The yoke links a robot fish's upright tail pivot to its rubber fin, reaching round a fixed tail cone. Distances run aft from the pivot axis; heights are from the fish's centre line.

- Fixed parts on the pivot axis reach from height -22 to 32.
- The pivot's ends are 10.5 mm tongues with flats 6.95 apart, 6.8 long, starting at heights -22.1 and 32.1. The yoke must slide on from aft.
- A screwed cap, 20 across, goes over each end and may clamp the joint.
- The tail cone stays within 35 of the axis while the yoke swings ±40°. It also stands beside the arms, 11.5 from the axis, and 10.5 from an arm's middle line at full swing.
- The fin's root is 7 thick rubber, its front edge 59.5 or more aft. Two M3 screws cross it 67 aft, at heights 10 and -5.
- Torque is 3 N m, 6 at peak, in sea water.
- The yearly need is 20.

Two arms and a curved back form a C that can be milled from 6061 plate, then anodised black. The inner curve lies 52 mm from the axis at its middle, so it swings clear of the tail cone.

Each arm is 20 mm wide, which clears the tail cone by 0.5 mm at full swing. It is 7 mm thick at the pivot and thins to 5.2 mm where it meets the back. A 7 mm slot, open to the front, slides over the shaft's flats and ends in a full round to avoid a sharp corner. If one arm carried all 3 N m, the flats would bear 6 × 3,000 / (7.9² × 6.8) = 42 MPa, and 85 at peak.

The arms stand 54.3 mm apart, and the shoulders where the shaft's flats start 54.2 mm. At 54.2 mm the yoke would have no play to slide on. The gap is milled to +0.1/0, measured after anodising, which leaves 0.1 to 0.2 mm of play on a shaft true to size. The caps' screws then draw the arms onto the shoulders, each by 0.1 mm at most.

Around each slot stands a split 17 mm boss with a cone at 30 degrees to its axis, 60 degrees included. A matching cap can draw the fork shut on the flats, taking out play, and hold the yoke on the shaft.

At the rear a 6 mm slot squeezes the 7 mm rubber. The near side has clearance holes and the far side M3 threads, so the fin needs no nuts.

CAD program (CadQuery, mm):

```python
"""Yoke."""

import math
import cadquery as cq

TAIL_X = 682
PIVOT_FLATS = 7
CASE_TOP = 31
LID_BOTTOM = -21
ARM_PLAY = 0.05  # from each arm to its shoulder on the shaft, so that the yoke slides on; the gap between the arms is 54.3 +0.1/0
ARM_LOW, ARM_HIGH = LID_BOTTOM - 1.1 - ARM_PLAY, CASE_TOP + 1.1 + ARM_PLAY
YOKE_ARM, YOKE_WIDTH, YOKE_FLAT, FORK_ROOT = 7, 20, 12, 5.5  # each fork's slot ends in a full round about FORK_ROOT
FORK_BOSS_D, FORK_BOSS, FORK_CONE, FORK_CONE_ANGLE = 17, 3, 2.2, 30  # each cap draws its fork shut on this split cone
FIN_X = 749
FIN_SCREWS = (10, -5)
FIN_SLOT_X = 741
FIN_SLOT = 6
CLEAR = {2.5: 2.9, 3: 3.4, 4: 4.5}  # clearance holes


def fork_cone(height):
    """Begins at the full width of a fork's boss."""
    return cq.Workplane(obj=cq.Solid.makeCone(FORK_BOSS_D / 2, FORK_BOSS_D / 2 - height * math.tan(math.radians(FORK_CONE_ANGLE)), height))


top, bottom, half = ARM_HIGH + YOKE_ARM, ARM_LOW - YOKE_ARM, YOKE_WIDTH / 2

yoke = (
    cq.Workplane("XZ")
    .polyline([(70, 20), (42, top - 2), (YOKE_FLAT, top), (0, top), (0, ARM_HIGH), (41, ARM_HIGH)])
    .threePointArc((52, 5), (43, ARM_LOW))
    .polyline([(0, ARM_LOW), (0, bottom), (YOKE_FLAT, bottom), (44, bottom + 2), (69, -14)], includeCurrent=True)
    .threePointArc((79, 3), (70, 20))
    .close()
    .extrude(half, both=True)
    .edges("|Y")
    .edges(cq.selectors.BoxSelector((40, -1, ARM_LOW - 1), (44, 1, ARM_HIGH + 1)))
    .fillet(5)
)

fork = (
    cq.Workplane("XY")
    .circle(YOKE_WIDTH / 2)
    .extrude(-YOKE_ARM)
    .union(cq.Workplane("XY").circle(FORK_BOSS_D / 2).extrude(FORK_BOSS - FORK_CONE))
    .union(fork_cone(FORK_CONE).translate((0, 0, FORK_BOSS - FORK_CONE)))
)
yoke = yoke.union(fork.translate((0, 0, top))).union(fork.mirror("XY").translate((0, 0, bottom)))

fork_slot = (
    cq.Workplane("XY")
    .center(-half, 0)
    .slot2D(2 * (half + FORK_ROOT) + PIVOT_FLATS, PIVOT_FLATS)
    .extrude(50, both=True)
)
fin_slot = cq.Workplane("XY").box(90 - (FIN_SLOT_X - TAIL_X), FIN_SLOT, 100, centered=(False, True, True)).translate((FIN_SLOT_X - TAIL_X, 0, 0))
yoke = yoke.cut(fork_slot).cut(fin_slot)

seats = cq.Workplane("XZ").pushPoints([(FIN_X - TAIL_X, z) for z in FIN_SCREWS])
yoke = yoke.cut(seats.circle(3 / 2).extrude(half + 1, both=True))
yoke = yoke.cut(seats.circle(CLEAR[3] / 2).extrude(half + 1))

result = yoke
```
